- Carries the rotor of a small drone motor and centres its propeller.
- Depths run down from the motor's mounting face.
- Bearings: two, 2 mm bore, at depths 0 to 2.3 and 6.7 to 9.0 mm. The shaft slides through both.
- Retention: a 0.2 mm shim lies on the upper bearing, then a standard 0.4 mm E-clip for a 1.5 mm groove.
- Rotor cap: pressed on. Its bore is 2.0 mm from depth 9.0 to 11.3, then 1.9 mm to a stop at 11.8, with a 1.55 mm hole through to 12.3.
- Propeller hub: depth 12.3 to 16.3, bore 1.49 mm, pushed on by hand.
- Motion: up to 52,000 rpm. Cap and propeller are screwed together, so the shaft carries hardly any torque. Lift goes from the cap into the bearing.
- 40,000 a year, dry rooms.

The shaft is a locating pin: its diameters matter more than its strength. Stainless 420 hardens, so the journals do not fret in the bearings, and it needs no plating that would upset the fits.

Each length has its own fit:

- 1.99 mm in the bearings, a 0.01 mm slide.
- 2.02 mm in the cap, a 0.02 mm press over 1.9 mm.
- 1.86 mm for the last 0.5 mm before the shoulder, to lead it straight into the cap.
- 1.5 mm for the propeller, a light push fit. It ends 0.3 mm inside the hub.

The shoulder at depth 11.8 meets the cap's stop, so pressing ends at a definite height. The clip's groove is 0.45 mm wide and starts 0.2 mm above the mounting face, right on the shim.

At 40,000 a year, the thin end is formed from wire in a header, with little waste. The groove is turned, then the shaft is hardened and ground to size.

CAD program (build123d, mm):

```python
"""Shaft."""

from build123d import *

TUBE_END = 9
BEARING_W = 2.3
BEARING_DEPTHS = (0, TUBE_END - BEARING_W)
FLUX_RING_DEPTH = 4.7
FLUX_RING_H = 5.7
CAP_DEPTH = FLUX_RING_DEPTH + FLUX_RING_H
CAP_T = 1.1
CAP_SEAT_H = 0.8
CAP_FLOOR_T = 0.5
CAP_PILOT_L = 0.5
JOURNAL_D, SEAT_D, SHOULDER_D, SPIGOT_D = 1.99, 2.02, 1.86, 1.5
SHAFT_TOP, SHAFT_END = 1.4, 16
SHIM_T = 0.2
CLIP_T = 0.4
CLIP_GROOVE = 1.5
SEAT_DEPTH = CAP_DEPTH + CAP_T + CAP_SEAT_H
SHOULDER_DEPTH = SEAT_DEPTH - CAP_FLOOR_T


def section(points):
    """A half section (radius, z), to be revolved about z."""
    return Face(Wire.make_polygon([(r, 0, z) for r, z in points]))


def shaft_profile():
    journal, seat, pilot, spigot, groove = JOURNAL_D / 2, SEAT_D / 2, SHOULDER_D / 2, SPIGOT_D / 2, CLIP_GROOVE / 2
    clip, shoulder = BEARING_DEPTHS[0] - SHIM_T, -SHOULDER_DEPTH
    return [(0, SHAFT_TOP), (journal - 0.2, SHAFT_TOP), (journal, SHAFT_TOP - 0.2), (journal, CLIP_T + 0.05 - clip), (groove, CLIP_T + 0.05 - clip), (groove, -clip), (journal, -clip),
            (journal, -TUBE_END - 0.1), (seat, -TUBE_END - 0.2), (seat, shoulder + CAP_PILOT_L + 0.2), (pilot, shoulder + CAP_PILOT_L), (pilot, shoulder), (spigot, shoulder),
            (spigot, 0.2 - SHAFT_END), (spigot - 0.2, -SHAFT_END), (0, -SHAFT_END)]


with BuildPart() as shaft:
    revolve(section(shaft_profile()), Axis.Z)

result = shaft.part
```
